Design the jaw for camping pliers; two copies, one turned over, work on a common rivet with a 5.9 mm shank. Measure from the rivet's axis, x to the tip, y to the back of the nose, z from the plane between the jaws. The handle's 5.52 mm pivot passes at (-14.1, -8.45), with 6.3 mm of room along it for the jaw. The handle's 1 mm sheet end pushes toward the tip at about (-13.7, -1.3) with 3,000 N. A sprung dimple on the handle must hold it at two positions 171 degrees apart. A replaceable cutter, 1.8 mm thick, spans x 8.7 to 19.2 with its back at y 7.2, its flat face 0.02 mm off the middle plane and an M2.5 screw at (12.5, 4.3). The tips must open 20 mm. It folds into a channel 11.3 mm wide, gets wet, and 100,000 are needed a year.

Pocket, teeth, half-lapped hub and offset tang would take many cuts from bar, so at 100,000 a year I investment cast it in 420 stainless and harden it to 50 HRC. Only the working faces are ground, and the holes are drilled.

The hub meets its twin on a 14 mm round pad standing 0.2 mm proud, which keeps the ground area small. The cutter's seat is a second pad. The pocket's back wall, at y 7.2, takes the cutting force, so the screw doesn't.

The tang is 6.2 mm thick, leaving 0.1 mm of play. The sheet's end bears on all of it: 3,000 / (6.2 x 1 mm) = 480 MPa. Its round has a 5 mm radius with two notches, each with a 35 degree ramp for the dimple to climb.

The nose is 8 mm thick and tapers to 2.2 mm at the tip, 46.6 mm out. At 17 degrees a side the tips open 27 mm. The throat beside the cutter is the spot to test.

The model, in FreeCAD:

```python
"""Jaw."""

import FreeCAD as App
import Part
from FreeCAD import Vector
from math import atan2, cos, degrees, radians, sin, tan

JAW_OPEN = 17  # each jaw, from the middle
FOLD = 171  # a handle's swing from working to stowed
JAW_T, TIP_T, TANG_T, TAPER_FROM = 8, 2.2, 6.2, 23  # thicknesses
HUB = (8.7, 10.6)
TIP, BACK, BACK_CHAMFER = (46.6, 1.8), (4, 12.2), (1, 0.7)
GRIP = [(9.1, 2.3, 0.8), (11.5, 1.6, 3), (21.6, 1.6), (22.6, 2.3, 0.4), (23.7, 1.6), (24.8, 2.5, 0.4), (25.8, 1.7),
        (26.8, 2.3, 0.4), (27.7, 1.3), (28.7, 1.7, 0.4), (29.4, 0.7), (30.4, 1, 0.4), (31.4, 0)]
POCKET_BACK = 7.2  # the insert is set against it, and the cutting force goes into the jaw there
SHOULDER = [(8.6, POCKET_BACK), (4, 11.4)]
POCKET = [(17.7, POCKET_BACK, 2.5), (18.3, 1.6, 1.2), (20, 1.6)]
LAP_R, SEAT, RELIEF = 7, [(8, 1), (17.2, 1), (17.2, 6), (8, 6)], 0.2  # ground pads for the other jaw and the insert; the seat runs on past the throat
SIDE_PLAY = 0.02  # the seat stands proud of the lap face, so that the edges pass
PIVOT, TANG_R, WEB_END = (-14.1, -8.45), 5, -1.5
CAM_FLOOR, CAM_RAMP = 4.45, 35  # two notches in the tang's round; their ramps hold the handle open and folded
RIVET_D = 6
RIVET_HEAD = 7.2
HUB_RECESS, HUB_RECESS_W, HUB_RECESS_DEPTH = [(2.2, -7.6), (6.4, 0), (2.2, 7.6)], 2.2, 0.4
INSERT_SCREW = (12.5, 4.3)
INSERT_THREAD, INSERT_SINK = 2.5, 2.9  # M2.5
SHEET = 1
WEB = -7.5
PIVOT_HOLE = 5.6
CATCH_T = 0.8
CATCH_ROOT = 14.5
CATCH_DIMPLE, CATCH_SIZE = (0.4, 0), (1.2, 0.5)  # place, top and height
CATCH_RISE = 2.4


def outline(corners, level=0):
    """The closed outline through a list of corners, at a height."""
    points, runs = [Vector(c[0], c[1], level) for c in corners], []
    for k, (corner, point) in enumerate(zip(corners, points)):
        before, after = (points[k - 1] - point).normalize(), (points[(k + 1) % len(points)] - point).normalize()
        radius, half = (*corner, 0)[2], before.getAngle(after) / 2
        if radius:
            reach, crown = radius / tan(half), radius / sin(half) - radius
            runs.append([point + before * reach, point + (before + after).normalize() * crown, point + after * reach])
        else:
            runs.append([point])
    here = runs[-1][-1]
    edges = []
    for run in runs:
        if (run[0] - here).Length > 1e-6:
            edges.append(Part.LineSegment(here, run[0]).toShape())
        if len(run) == 3:
            edges.append(Part.Arc(*run).toShape())
        here = run[-1]
    return Part.Face(Part.Wire(edges))


def turned(point, angle, about=(0, 0)):
    a = radians(angle)
    return about[0] + point[0] * cos(a) - point[1] * sin(a), about[1] + point[0] * sin(a) + point[1] * cos(a)


def catch_notch(side, back):
    """About the pivot, with the handle open (side 1) or folded (-1): the catch's dimple sits at the foot of the ramp."""
    x, y = turned((CATCH_DIMPLE[0] + side * CATCH_SIZE[0] / 2 - CATCH_ROOT, CATCH_T + CATCH_SIZE[1]), -CATCH_RISE, (CATCH_ROOT, WEB + SHEET))
    foot, end = [(x + side * (y - level) / tan(radians(CAM_RAMP)), level) for level in (-CAM_FLOOR, WEB)]
    return outline([(*foot, 0.5), end, (back, WEB), (back, -CAM_FLOOR, 1)], -JAW_T / 2).extrude(Vector(0, 0, JAW_T))


def hub_recess():
    """A slot along the arc through the recess's three points."""
    (x, y), far, half = HUB_RECESS[2], HUB_RECESS[1][0], HUB_RECESS_W / 2
    middle = (far**2 - x**2 - y**2) / (2 * (far - x))
    centre, r, end = (middle, 0), far - middle, degrees(atan2(y, x - middle))
    points = [Vector(px, py, JAW_T / 2) for px, py in (
        turned((r + half, 0), -end, centre),
        (far + half, 0),
        turned((r + half, 0), end, centre),
        turned((r, half), end, centre),
        turned((r - half, 0), end, centre),
        (far - half, 0),
        turned((r - half, 0), -end, centre),
        turned((r, -half), -end, centre),
    )]
    arcs = [Part.Arc(points[k], points[k + 1], points[(k + 2) % 8]).toShape() for k in (0, 2, 4, 6)]
    return Part.Face(Part.Wire(arcs)).extrude(Vector(0, 0, -HUB_RECESS_DEPTH))


def jaw_casting():
    slope = (BACK[1] - TIP[1]) / (TIP[0] - BACK[0])
    nose = outline([(8, 0), *GRIP, (TIP[0], 0), (*TIP, 0.5), (*BACK, 15), (-2.5, 11.9, 8), (-7.1, 6)], -JAW_T / 2).extrude(Vector(0, 0, JAW_T))
    foot, heel = [Vector(*turned((x, -y), -2 * JAW_OPEN), 0) for x, y in SHOULDER]  # the other jaw's shoulder, wide open
    stop = [tuple(heel + (foot - heel) * share)[:2] for share in (-0.1, 0.5)]
    tang = [(-9.8, -0.3, 0.5), *[(*turned(c[:2], -FOLD, PIVOT), *c[2:]) for c in
            ((WEB_END, WEB - 0.2), (WEB_END, -TANG_R, 0.5), (TANG_R, -TANG_R, TANG_R), (TANG_R, TANG_R, TANG_R), (-TANG_R, TANG_R, TANG_R), (-TANG_R, -3, 2))]]
    open_notch = catch_notch(1, WEB_END).rotated(Vector(0, 0, 0), Vector(0, 0, 1), -FOLD).translated(Vector(*PIVOT, 0))
    folded_notch = catch_notch(-1, TANG_R).translated(Vector(*PIVOT, 0))

    # the nose's taper and the chamfers along its back
    sections = []
    for x, half in ((-22, JAW_T / 2), (TAPER_FROM, JAW_T / 2), (TIP[0] + 0.2, TIP_T / 2)):
        back, (wide, deep) = BACK[1] + 0.01 - slope * (x - BACK[0]), BACK_CHAMFER
        section = [(-15, -half), (back - wide, -half), (back, deep - half), (back, half - deep), (back - wide, half), (-15, half)]
        sections.append(Part.makePolygon([Vector(x, y, z) for y, z in [*section, section[0]]]))
    envelope = Part.makeLoft(sections, True, True)

    # the other jaw's room, and the insert's pocket
    room = outline([*SHOULDER, (SHOULDER[1][0], 13), (-9, 13), (-9, -1), (20, -1), *POCKET[::-1]], RELIEF).extrude(Vector(0, 0, -JAW_T))
    ellipse = Part.Ellipse(Vector(0, HUB[1], RELIEF), Vector(HUB[0], 0, RELIEF), Vector(0, 0, RELIEF))
    hub = Part.Face(Part.Wire([ellipse.toShape()])).extrude(Vector(0, 0, JAW_T / 2 - RELIEF))
    lap = Part.makeCylinder(LAP_R, RELIEF)
    seat = nose.common(outline(SEAT, -SIDE_PLAY).extrude(Vector(0, 0, RELIEF + SIDE_PLAY)))
    web = outline([(-6, -0.3), (-11, -0.4), PIVOT, (-12.2, -12.8), (-8, -11.5, 3), *stop, (1, -9)], RELIEF).extrude(Vector(0, 0, TANG_T / 2 - RELIEF))
    tang = outline(tang, -TANG_T / 2).extrude(Vector(0, 0, TANG_T)).cut(open_notch).cut(folded_notch)
    casting = nose.cut(room)
    for piece in (hub, lap, seat, web, tang):
        casting = casting.fuse(piece).removeSplitter()
    return casting.common(envelope).cut(hub_recess())


def drill(point, diameter):
    return Part.makeCylinder(diameter / 2, JAW_T, Vector(*point, JAW_T / 2), Vector(0, 0, -1))


def countersink(point, diameter):
    """A 90 degree cone, down from the jaw's top."""
    return Part.makeCone(diameter / 2, 0, diameter / 2, Vector(*point, JAW_T / 2), Vector(0, 0, -1))


result = jaw_casting()
for tool in (
    drill((0, 0), RIVET_D),
    countersink((0, 0), RIVET_HEAD),
    drill(INSERT_SCREW, INSERT_THREAD),
    countersink(INSERT_SCREW, INSERT_SINK),
    drill(PIVOT, PIVOT_HOLE),
):
    result = result.cut(tool)
result = result.removeSplitter()
Part.show(result)
```
